This is the white upper flank on the left of a shop-cleaning robot: a cover that customers see and trolleys knock. It carries no other part.

Datum: the floor under the drive axle; x forward, y left, z up.

- Front neighbour: a white shell ending at x 130.5. The faces must run on across the joint, including a hollow 3.5 mm deep.
- Rear neighbour: a dark cap starting at x −118.
- Lid above: lower edge at z 675 at the rear, 677 in the middle, 669 in front.
- Dark covers below: the joint rises from about z 415 in front to 465 at the rear.
- Body half width at its foot: 223 mm at x 130, 235 at x 10, 233 at x −115. It leans in by 19.5 mm up to z 675.
- Steel upright behind, outer face at y 197, with 5.5 mm holes at (x, z) −48, 500; −48, 630; 95, 470; 95, 625, reached only from inside.
- 2,000 a year.

A curved, visible cover in these numbers pays for an injection mould. PC-ABS takes knocks better than plain ABS. The wall is about 3 mm thick. Below the crease it is 3.5 to 4 mm. Round the hollow it varies from 2 to 4 mm, because the inside is smoother there. The front shell has the same section and needs that for its core to draw; this panel's mould would draw without it.

The panel runs from x 129.5 to x −115, which leaves a 1 mm seam in front and 3 mm at the cap. Its face follows the body's plan and lean. The hollow enters at its full 3.5 mm at the front seam and fades out toward the rear, so the joint shows no step. Below a crease, the lower edge tucks in by 9 mm in front and 2 mm at the rear.

No screw may show, so four bosses reach in to the upright at y 197, and tapping screws enter them from inside. The bosses are 9 mm across at the seat with 3.8 mm pilot holes, and roughly 15 to 30 mm long, as the lean requires. They widen toward the wall so that they leave the mould, which opens sideways. At its foot a boss's own wall is about 3 mm, as thick as the skin, where 60% of the skin, 1.8 mm, is the usual limit; on the full skin, sink marks would show on the white face. So the pilot holes run on into the skin until about 2 mm of it is left, and a rounded groove 2 mm wide and 1 mm deep runs round each boss's foot. Where a wall w stands on a skin t, the plastic is t + w²/4t thick. A wall of 3.2 mm makes that 3 + 3.2²/12 = 3.9 mm on the full skin, but 2 + 3.2²/8 = 3.3 mm here, the same as a wall of 1.8 mm on the full skin, so the face sinks no more than at the usual limit. At the upper front boss the skin is 3.8 mm thick and the groove leaves 2.8 mm; the foot there, at 3.6 mm, is still thinner than the skin round it.

There is also a shallow round dimple near the top edge.

The model, in FreeCAD:

```python
"""Left side panel."""

import math
import FreeCAD as App
import Part
from FreeCAD import Vector

WALL = 3  # of every moulded cover
DRAFT = 1  # degrees
SEAM = 1  # gap between two covers
FRONT, REAR, HALF = 238, -234, 236
LEAN_FROM, LEAN_TO, LEAN = 380, 675, 19.5  # the upper body leans in by LEAN between these heights
REAR_HALF = 231
WHITE_PLAN = ((FRONT, 0), (236, 204, 54), (60, HALF, 500), (REAR, REAR_HALF))  # half plans: x, y, corner radius
WHITE_SEAM_X = 130
WHITE_REAR_X = -115
WHITE_LINES = (
    (0, 655, 440, 0, 25, 387, 372, 13),
    (150, 655, 440, 0, 25, 389, 374, 13),
    (185, 656, 442, 0, 25, 394, 378, 13),
    (215, 657, 464, 1, 26, 407, 386, 11),
    (243, 659, 523, 3, 28, 426, 397, 9),
    (269, 661, 572, 3.5, 22, 440, 406, 8.5),
    (297, 664, 598, 3.5, 14, 450, 415, 9),
    (360, 671, 622, 3.5, 9, 462, 432, 9),
    (428, 675, 637, 2, 7, 466, 446, 6),
    (470, 675, 644, 0, 7, 468, 453, 4),
    (545, 674, 650, 0, 7, 471, 465, 2),
)
SIDE_PLUG = (6, 655)
CHEEK_Y = 192
PLATE = 3
SHEET = 2
UPRIGHT_Y = CHEEK_Y + PLATE
UPRIGHT_OUT = UPRIGHT_Y + SHEET
BOSS_D = 9
PILOT_D = 3.8
PILOT_SKIN = 2  # left between a pilot hole and the show face
GROOVE = (1.3, 0.75, 0.3)  # round a boss's foot, 2 wide and 1 deep: its radius, and how far its centre lies from the boss and off the skin
PANEL_BOSSES = ((-48, 500), (-48, 630), (95, 470), (95, 625))


def tan(degrees):
    return math.tan(math.radians(degrees))


def path(points):
    """The edges of an open line through corners (x, y) or (x, y, radius)."""
    corners, edges = [Vector(p[0], p[1], 0) for p in points], []
    last = corners[0]
    for k in range(1, len(points)):
        here = corners[k]
        if len(points[k]) < 3:
            edges.append(Part.makeLine(last, here))
            last = here
            continue
        radius = points[k][2]
        a, b = (corners[k - 1] - here).normalize(), (corners[k + 1] - here).normalize()
        half = a.getAngle(b) / 2
        run = radius / math.tan(half)
        start, end = here + a * run, here + b * run
        middle = here + (a + b).normalize() * (radius * (1 / math.sin(half) - 1))
        edges.append(Part.makeLine(last, start))
        edges.append(Part.Arc(start, middle, end).toShape())
        last = end
    return edges


def peg(at, way, d, length, end_d):
    return Part.makeCone(d / 2, end_d / 2, length, at, way)


def crossings(solid, at, way):
    """Where a ray from at meets the solid's skin, nearest first."""
    inside = solid.common(Part.makeLine(at, at + way * 100))
    return sorted((v.Point for v in inside.Vertexes), key=lambda p: (p - at).Length)


def reach(solid, at, way):
    """How far a ray from at runs before it meets the solid."""
    return (crossings(solid, at, way)[0] - at).Length


def core_pin(at, way, d, depth):
    """A moulded pilot hole, with its draft."""
    return peg(at, way, d, depth, d - 2 * depth * tan(0.6))


def bosses(shell, seats, way, d=BOSS_D, pilot=PILOT_D):
    """Cored screw bosses that run from their seats along way into the shell's wall. Grooves and pilot holes thin the wall at their feet, against sink marks."""
    r, beside, off = GROOVE
    body = shell
    for seat in seats:
        hits = crossings(shell, seat, way)
        inner, outer = hits[0], hits[-1]
        spot = Part.Vertex(inner)
        face = min(shell.Faces, key=lambda f: f.distToShape(spot)[0])
        normal = face.normalAt(*face.Surface.parameter(inner))
        end = (inner - seat).Length + 0.6 * WALL  # below the groove, which is cut first
        foot = d + 1.3 * end * tan(DRAFT)
        body = body.cut(Part.makeTorus(foot / 2 + beside, r, inner - way * off, normal))
        body = body.fuse(peg(seat, way, d, end, foot))
        body = body.cut(core_pin(seat, way, pilot, (outer - seat).Length - PILOT_SKIN))
    return body


def curve(table, s):
    """The row of a table at s, on curves that pass through its rows and never overshoot them."""
    k = min(max(sum(row[0] <= s for row in table) - 1, 0), len(table) - 2)
    rate = lambda i: [(v - u) / (table[i + 1][0] - table[i][0]) for u, v in zip(table[i], table[i + 1])]
    slope = lambda i: [0] * len(table[0]) if i == 0 else rate(i - 1) if i == len(table) - 1 else [2 * p * q / (p + q) if p * q > 0 else 0 for p, q in zip(rate(i - 1), rate(i))]
    h = table[k + 1][0] - table[k][0]
    t = (s - table[k][0]) / h
    return [(1 + 2 * t) * (1 - t) ** 2 * a + t * (1 - t) ** 2 * h * p + t * t * (3 - 2 * t) * b + t * t * (t - 1) * h * q for a, b, p, q in zip(table[k], table[k + 1], slope(k), slope(k + 1))][1:]


def steps(first, last, count):
    return [first + (last - first) * k / (count - 1) for k in range(count)]


def lean(z):
    return LEAN * max((z - LEAN_FROM) / (LEAN_TO - LEAN_FROM), 0) ** 1.6


def station(plan, s):
    """The point s round the plan from the nose."""
    edges = path(plan)
    for edge in edges[:-1]:
        if s <= edge.Length:
            break
        s -= edge.Length
    else:
        edge = edges[-1]
    return edge.valueAt(edge.getParameterByLength(s))


def way_to(plan, x):
    """How far round the plan its side passes x."""
    low, high = 0, sum(edge.Length for edge in path(plan))
    while high - low > 1e-6:
        middle = (low + high) / 2
        low, high = (middle, high) if station(plan, middle).x > x else (low, middle)
    return low


def standing(plan, s):
    """Turns (inset, z) into a point of the upright section at s, which lies square across the robot."""
    p = station(plan, s)
    return lambda inset, z: Vector(p.x, p.y - inset, z)


def section(runs):
    """A closed wire: runs of two points are lines, longer ones curves; lines close the gaps."""
    edges = []
    for run, following in zip(runs, [*runs[1:], runs[0]]):
        if len(run) == 2:
            edges.append(Part.makeLine(*run))
        else:
            spline = Part.BSplineCurve()
            spline.interpolate(Points=run, Parameters=[float(k) for k in range(len(run))])
            edges.append(spline.toShape())
        if (run[-1] - following[0]).Length > 1e-6:
            edges.append(Part.makeLine(run[-1], following[0]))
    return Part.Wire(edges)


def white_section(s):
    top, swoosh, depth, ramp, crease, edge, inset = curve(WHITE_LINES, s)
    point = standing(WHITE_PLAN, s)

    def face(d):
        soft = depth / 4 * bool(d)  # the inside is smoother, for the core of the front shell, which has the same section
        upper = [point(lean(z) + d + soft, z) for z in steps(top, swoosh, 3)]
        hollow = [point(lean(z) + (depth - soft) * k + d, z) for z, k in zip(steps(swoosh - ramp, crease + 1.4 * d, 3), (1, 0.5, 0))]
        return [upper, hollow, [hollow[-1], point(lean(edge) + inset + 1.2 * d, edge + d * tan(DRAFT))]]

    return section(face(0) + [run[::-1] for run in reversed(face(WALL))])


def make_side_panel_left():
    ways = steps(way_to(WHITE_PLAN, WHITE_SEAM_X - SEAM / 2), way_to(WHITE_PLAN, WHITE_REAR_X), 17)
    skin = Part.makeLoft([white_section(s) for s in ways], True, False, False, 8)
    panel = bosses(skin, [Vector(x, UPRIGHT_OUT, z) for x, z in PANEL_BOSSES], Vector(0, 1, 0))
    dimple, inward = Vector(SIDE_PLUG[0], HALF + 5, SIDE_PLUG[1]), Vector(0, -1, 0)
    return panel.cut(peg(dimple, inward, 14, reach(skin, dimple, inward) + 1.2, 9))


result = make_side_panel_left()
Part.show(result)
```
